The outer skin of a laboratory instrument's keypad. Positions are in mm from the middle of the display, x to the right and v up the panel.
- Lie on a panel curved to a 400 mm radius in the v direction only, which reaches from x -116 to 93.5 and v -72 to 47. At x 93.5 a lid begins.
- Leave the display readable: 82 x 18, under a clear, flat pane of 88 x 24 set in the panel, 0.2 below its surface.
- Cover eight openings of 21 x 12. Five are at v -22, x -51, -27.5, 0, 27.5 and 51; three at about v -36, x -27.5, 0 and 27.5.
- Carry a rubber key, 1 thick, glued on over each opening: seven of 19 x 9, and one of 19 x 12 at x 27.5 in the lower row.
- Pass a finger's press of 2 to 4 N to a 3.5 mm plunger in the middle of each opening. It lies up to 0.2 below and travels 0.3.
- No liquid may reach the switches when the panel is wiped with 70% ethanol.
- 1,000 pieces a year.

Wiping must not wet the switches, so the film runs unbroken over all eight of them and the keys work by bending it. The only hole is the display's window, 82 x 18 mm. There the film overlaps the pane by 3 mm all round and is bonded to it, which closes that way in too. The pane lies up to 0.2 mm below the film, so the glue there must fill that gap all round.

I use PET, since it stands ethanol and repeated bending. It is die cut flat; the panel curves in one direction, so the film simply follows it.

The thickness is 0.2 mm. Between plunger and opening 4.25 mm of film is free, and a press moves it 0.5 mm at most. The bending strain is about 3 x 0.2 x 0.5 / 4.25² = 1.7%, from which PET recovers. Rubber is about a thousandth as stiff as PET, but a key is five times as thick as the film and makes it 1 + (1³ / 12 + 0.6²) / (1000 x 0.2³ / 12) = 1.7 times as stiff where it lies. The 1.5 mm left bare above and below a 9 mm key then bends more, to about 1.9% at the opening's edge, from which PET still recovers. At 0.4 mm the strain would double and the film would be eight times as stiff, which would blur the switch's click.

The film is 175.2 x 77 mm. That leaves at least 7.5 mm of bonded edge outside the openings, and it ends 0.3 mm short of the lid's recess.

The part in FreeCAD (millimetres):

```python
"""Overlay. Unbroken over the keys, and bonded to the pane all round its window.

The middle of the display is at x -73.5, y 90 here; y runs up the panel (v) and z out of it.
"""

import math

import FreeCAD as App
import Part
from FreeCAD import Vector

UP = Vector(0, 0, 1)
RIGHT = Vector(1, 0, 0)
bezel_v = (18, 137)
crown_r = 400
crown_h = 4.45
overlay_x, overlay_v, overlay_t = (-155.5, 19.7), (40, 117), 0.2
keypad_x, display_v, display_window = -73.5, 90, (82, 18)


def span(middle, size):
    return middle - size / 2, middle + size / 2


def outline(x, y, z, r):
    """A rectangle with corners r, at level z."""
    centres = (
        (x[1] - r, y[1] - r),
        (x[0] + r, y[1] - r),
        (x[0] + r, y[0] + r),
        (x[1] - r, y[0] + r),
    )
    corners = [
        Part.makeCircle(r, Vector(cx, cy, z), UP, 90 * i, 90 * (i + 1))
        for i, (cx, cy) in enumerate(centres)
    ]
    edges = []
    for i, corner in enumerate(corners):
        edges.append(Part.makeLine(corners[i - 1].Vertexes[-1].Point, corner.Vertexes[0].Point))
        edges.append(corner)
    return Part.Wire(edges)


def block(x, y, z, r, angle=0):
    """A rectangle with corners r, from z[0] up to z[1] and narrowing by the draft angle."""
    inset = (z[1] - z[0]) * math.tan(math.radians(angle))
    bottom = outline(x, y, z[0], r)
    top = outline((x[0] + inset, x[1] - inset), (y[0] + inset, y[1] - inset), z[1], r - inset)
    return Part.makeLoft([bottom, top], True, True)


def crown_sheet(x, t):
    """A sheet of thickness t lying on the crown."""

    def point(radius, angle):
        a = math.radians(angle)
        return Vector(
            x[0] - 5,
            sum(bezel_v) / 2 + radius * math.cos(a),
            crown_h - crown_r + radius * math.sin(a),
        )

    inner = [point(crown_r, a) for a in (70, 90, 110)]
    outer = [point(crown_r + t, a) for a in (70, 90, 110)]
    profile = Part.Wire([
        Part.Arc(*inner).toShape(),
        Part.makeLine(inner[2], outer[2]),
        Part.Arc(*reversed(outer)).toShape(),
        Part.makeLine(outer[0], inner[0]),
    ])
    return Part.Face(profile).extrude(RIGHT * (x[1] - x[0] + 10))


def display_opening():
    return block(span(keypad_x, display_window[0]), span(display_v, display_window[1]), (-1, 8), 1)


part = block(overlay_x, overlay_v, (0, 8), 1, 1)
part = part.common(crown_sheet(overlay_x, overlay_t))
part = part.cut(display_opening())

result = part
Part.show(result)
```
